Inside a drone's aluminium motor mount, leads turn from the hollow arm up into the controller's bay, through a milled opening whose edges could chafe them. Line that opening. Datum: the arm's axis below the rotor; x outward, z up.

- The opening runs from x 18 to 36 and y -12 to 12, with 4.5 mm corners. It goes from the bay's floor at z 26 down into a 30 mm bore along x.
- In that bore the arm's neck ends at x 20 and a lamp's spigot starts at x 34, both 30 mm across.
- The bay's end wall is flush with the opening at x 36. The leads leave inboard.
- Two leads of 5 mm, one of 3 mm and one of 1.5 mm pass.
- The liner mustn't drop into the bore.
- Constant vibration, -20 to 50 °C outside, warmer beside the controller.
- 300 a year.

Vibrating leads need a smooth, insulating edge. At 300 a year a small shape with a curved underside suits sintered nylon powder, with no tool. PA12 is tough and stands the controller's warmth.

The liner is a rectangular sleeve with 0.3 mm of play a side, which printed parts need. Its 1.2 mm wall leaves 15 x 21 mm open, ample for the four leads.

Below, it is hollowed to a 30.6 mm cylinder, so it straddles the ends of neck and spigot without pressing on them. Above, a rim 1.2 mm thick reaches 1.7 mm inboard over the bay's floor. The leads bend over this rim, and it keeps the liner from dropping. There is no rim outboard, where the bay's wall is flush with the opening. A little glue holds it down.

The leads bend over the mouth's upper inboard edge, which would chafe them if it were square. The mouth's upper edge is therefore rounded by 1 mm all round, which leaves 0.2 mm of the 1.2 mm wall flat on top. The neck's metal end stands bare, 0.5 mm past the liner's inboard face (x 20 against 19.5), and a square inner edge there would chafe the leads where they turn up. The arm's designer is asked to round the neck's inner edge by 1 mm.

CAD program (CadQuery, mm):

```python
"""Cable liner. Lines the way of the leads from the tube up to the controller."""

import cadquery as cq

PRINT_PLAY = 0.3  # a side, round a printed piece
NECK_D = 30
MOUNT_OUT = 50
MOUNT_TOP = 44
BAY_FLOOR = 26
BAY_CORNER = 4.5
RISER_X, RISER_L, RISER_W, LINER_T = 27, 18, 24, 1.2
MOUTH_ROUND = 1  # the leads bend over the mouth's upper edge


def panel(u0, u1, v0, v1, corner, z, height):
    return (
        cq.Workplane("XY", origin=((u0 + u1) / 2, (v0 + v1) / 2, z))
        .rect(u1 - u0, v1 - v0)
        .extrude(height)
        .edges("|Z")
        .fillet(corner)
    )


x0, x1, half, low = RISER_X - RISER_L / 2 + PRINT_PLAY, RISER_X + RISER_L / 2 - PRINT_PLAY, RISER_W / 2 - PRINT_PLAY, 11
part = (
    panel(x0, x1, -half, half, BAY_CORNER, low, BAY_FLOOR - low)
    .union(panel(x0 - 2, x1, -half, half, BAY_CORNER, BAY_FLOOR, LINER_T))
    .cut(panel(x0 + LINER_T, x1 - LINER_T, LINER_T - half, half - LINER_T, BAY_CORNER - LINER_T, 0, MOUNT_TOP))
    .cut(cq.Workplane("YZ").circle(NECK_D / 2 + PRINT_PLAY).extrude(MOUNT_OUT))
)
mouth = part.faces(">Z").val().innerWires()[0]
result = part.newObject(mouth.Edges()).fillet(MOUTH_ROUND)
```
